Long copper tubes run through a block of fins in a door-mounted water coil. Four identical sheets stand between the bays of fins, steady the tubes and join the two rails along the block's edges. 4,800 a year.

From the block's room-side corner at one rail:
- The block is 82.5 mm deep, and the rails' webs are 587.4 mm apart.
- Tubes: three rows, 13.7, 41.2 and 68.7 mm back, 18 in each at 31.75 mm pitch. The outer rows start 15.9 mm up, the middle row 31.75 mm up. Expanded diameter is 9.88 mm, and the tubes must stay free to slide.
- Fins press against both sides; 3 mm is left between bays.
- Each rail's web can be slotted at mid-depth. Its rear flange takes a 4 mm rivet, 16 mm beyond the web and 12 mm along from the sheet. Folded rails scatter by a few tenths.
- The coil is lifted by its rails, face up; allow 400 N on one sheet, square to the face.

Only 3 mm is free between the fins, so the sheet is 1.5 mm galvanised steel with collars that rise another 1.5 mm and meet the next bay. The collars are bored 10.2 mm, which leaves the expanded tubes 0.32 mm of play to slide in.

The lifting load goes into the rails through a tongue at each end, 24 mm wide and 6 mm long, standing in a slot in the web. Two tongues share 400 N over 72 mm², about 6 MPa, so the rivets needn't carry it.

Rivets still have to stop the rails from spreading. A 20 mm flange folded at the back runs on 25 mm past each end as an ear that lies on the rail. Its rivet slots are 5.2 mm long, 1 mm more than their width, to take up the scatter of the folds. The flange shades about 17 mm of fins, so there is none at the front. Turret punching and one fold make the whole part.

The part in CadQuery (millimetres):

```python
"""Support."""

from math import cos, radians
import cadquery as cq

PITCH = 31.75
CIRCUITS = 18
ROWS = 3
STAGGER = 30  # the middle row lies half a pitch higher
ROW_PITCH = PITCH * cos(radians(STAGGER))
ROW_Y = [(row + 0.5) * ROW_PITCH for row in range(ROWS)]
ROW_Z = [PITCH / 2, PITCH, PITCH / 2]
HOLES = [(y, z + i * PITCH) for y, z in zip(ROW_Y, ROW_Z) for i in range(CIRCUITS)]
DEPTH = ROWS * ROW_PITCH
HEIGHT = (CIRCUITS + 0.5) * PITCH
SHEET_T = 1.5
BEND_R = 1.5
COLLAR_H = 1.5
CORNER = 4  # the ears start this far from the sheet's flat face, clear of the bend
SUPPORT_HOLE = 10.2  # the tubes float in the supports
SUPPORT_FLANGE, EAR = 20, 25  # at the back
EAR_SLOT = 5.2  # takes up the scatter of the folded rails
TONGUE_W = 24
TONGUE_L = 6
RIVET_HOLE = 4.2
RIVET_X, RIVET_Z = 12, 16  # from a sheet's face, and from the fins


def collared(sheet, bore):
    """The sheet with a drawn collar round each tube hole."""
    points = cq.Workplane("XY").pushPoints(HOLES)
    collars = points.circle((bore + SHEET_T) / 2).extrude(SHEET_T + COLLAR_H)
    bores = cq.Workplane("XY").pushPoints(HOLES).circle(bore / 2).extrude(SHEET_T + COLLAR_H)
    return sheet.union(collars).cut(bores)


angle = (
    cq.Workplane("XZ")
    .moveTo(0, 0)
    .hLineTo(DEPTH - BEND_R)
    .tangentArcPoint((BEND_R + SHEET_T, BEND_R + SHEET_T))
    .vLineTo(SUPPORT_FLANGE)
    .hLineTo(DEPTH)
    .vLineTo(SHEET_T + BEND_R)
    .tangentArcPoint((-BEND_R, -BEND_R))
    .hLineTo(0)
    .close()
    .extrude(-HEIGHT)
)

ears = (
    cq.Workplane("YZ", origin=(DEPTH, 0, 0))
    .moveTo(-EAR, CORNER)
    .rect(HEIGHT + 2 * EAR, SUPPORT_FLANGE - CORNER, centered=False)
    .pushPoints([(-RIVET_Z, RIVET_X), (HEIGHT + RIVET_Z, RIVET_X)])
    .slot2D(EAR_SLOT, RIVET_HOLE)
    .extrude(SHEET_T)
)

tongues = (
    cq.Workplane("XY")
    .center(DEPTH / 2, HEIGHT / 2)
    .rect(TONGUE_W, HEIGHT + 2 * TONGUE_L)
    .extrude(SHEET_T)
)

sheet = angle.union(ears).union(tongues)

result = collared(sheet, SUPPORT_HOLE)
```
